Design the keypad's outer skin for a laboratory reader used with wet gloves. Positions are in mm from the display's centre, x right and y up the console.

- Seat: a convex cylinder of 219.7 radius with its axis along x and its crown at y −9, 0.3 below the surrounding face. It runs from x −82.3 to 92.7 and y −47.8 to 27.3. Its right end is open, with no rim.
- Display view: 82 x 17. A clear pane, 88 x 23, lies level with the seat there and must be held at its rim.
- Keys 14 x 8: x −31, −12.5 and 6, at y −20 and −34.
- Keys 19 x 8: (−51.5,−20), (26.5,−20), (50.5,−20), (74.5,−34).
- Key 19 x 11.5: (26.5,−34).
- The seat is open under each key, about 1.2 beyond it all round.
- Switch plungers rise 0.1 above the seat in the upper row, 0.27 in the lower. They need 1.6 N and move 0.25.
- No liquid may pass; wiped with 70% ethanol.
- Yearly need: 600.

Eleven switches must work through a skin that lets no liquid in. A single closed film does this: it flexes over each opening, and no key has a gap round it. I use polyester, which withstands alcohol and repeated bending.

The film is bonded to the seat and to the pane's rim with 0.05 mm acrylic transfer adhesive, which is not drawn and is left out over the key openings and the window. This bond keeps liquid out at the edges. The film is 0.254 mm thick, so with the adhesive it makes 0.304 mm in a 0.3 mm recess: on three sides its edge lies level with the surrounding face and a cloth does not lift it. The right end has no rim, and there the bond alone holds the edge.

The plungers stand up to 0.27 mm above the seat, so a flat film would rest on them and preload the switches. Each key is therefore embossed 0.3 mm, which with the adhesive leaves about 0.08 mm free over the lower row and 0.25 mm over the upper. The emboss walls slope at 45°, an easy draw for thin film. The film bends over the whole opening, the key's face as well as the 1.3 mm or so of plain film round it. As a flat plate clamped round 16.4 x 10.4 mm, with a modulus of 4 GPa, a small key takes about 8 N per mm at its middle. In the upper row it must go down 0.5 mm, so it needs at least 4 N besides the switch's 1.6 N. A lower switch that stands 0.2 mm too high is pressed with about 1 N, still under its 1.6 N.

Pressure forming gives the arch and all the keys at once. The film is then trimmed, and an 82 x 17 mm window is routed. It overlaps the pane by 3 mm all round and holds its rim.

The model, in build123d:

```python
"""Overlay. The display's centre is at x -70, y 78; the crown of the surrounding face is at z 8."""

import math
from build123d import *

ADD, CUT, KEEP = Mode.ADD, Mode.SUBTRACT, Mode.INTERSECT


def grown(box, by): return box[0] - by, box[1] + by, box[2] - by, box[3] + by


WALL = 4
HALF_WIDTH = 290
ARCH_FRONT = 12
ARCH_BACK = 126
ARCH_R = 220
ARCH_H = 8
ARCH_MID = (ARCH_FRONT + ARCH_BACK) / 2
OVERLAY = (-152, 22.5, 30.5, 105)
OVERLAY_T = 0.254
OVERLAY_SINK = 0.3
DISPLAY_AT = (-70, 78)
WINDOW = (82, 17)
UPPER_ROW, LOWER_ROW = 58, 44
SMALL_KEY = (14, 8)
WIDE_KEY = (19, 8)
READ_KEY = (19, 11.5)
EMBOSS = 0.3
KEYS = {(-121.5, UPPER_ROW): WIDE_KEY, **{(x, s): SMALL_KEY for x in (-101, -82.5, -64) for s in (UPPER_ROW, LOWER_ROW)},
        (-43.5, UPPER_ROW): WIDE_KEY, (-19.5, UPPER_ROW): WIDE_KEY, (-43.5, LOWER_ROW): READ_KEY, (4.5, LOWER_ROW): WIDE_KEY}


def block(x0, x1, y0, y1, z0, z1, mode=ADD, r=0, taper=0, plane=Plane.XY):
    """A rectangle drawn at z0 and extruded to z1."""
    with BuildSketch(plane.offset(z0)) as plan:
        with Locations(((x0 + x1) / 2, (y0 + y1) / 2)):
            RectangleRounded(x1 - x0, y1 - y0, r) if r else Rectangle(x1 - x0, y1 - y0)
    extrude(plan.sketch, z1 - z0, taper=taper, mode=mode)


def pad(size, z0, z1, mode=ADD, at=(0, 0), **shape):
    block(at[0] - size[0] / 2, at[0] + size[0] / 2, at[1] - size[1] / 2, at[1] + size[1] / 2, z0, z1, mode, **shape)


def arch(sink=0):
    with BuildPart() as drum:
        with Locations((0, ARCH_MID, ARCH_H - ARCH_R)):
            Cylinder(ARCH_R - sink, 2 * HALF_WIDTH, rotation=(0, 90, 0))
    return drum.part


def keypad_relief(lift, box=OVERLAY):
    """All that lies under the overlay, or with lift under its face: the arch and the embossed keys."""
    with BuildPart() as relief:
        block(*box, -WALL, ARCH_H + 1, r=1)
        add(arch(OVERLAY_SINK - lift), mode=KEEP)
        for (x, s), size in KEYS.items():
            lean = math.degrees(math.asin((ARCH_MID - s) / ARCH_R))
            top = Plane(Pos(x, ARCH_MID, ARCH_H - ARCH_R) * Rot(lean, 0, 0)).offset(ARCH_R - OVERLAY_SINK + lift + EMBOSS)
            pad([v - 1 + lift for v in size], 0, -2 * EMBOSS, r=0.8 + lift / 2, taper=-45, plane=top)
    return relief.part


with BuildPart() as overlay:
    add(keypad_relief(OVERLAY_T))
    add(keypad_relief(0, grown(OVERLAY, 1)), mode=CUT)
    pad(WINDOW, 0, ARCH_H + 1, CUT, at=DISPLAY_AT, r=1)

result = overlay.part
```
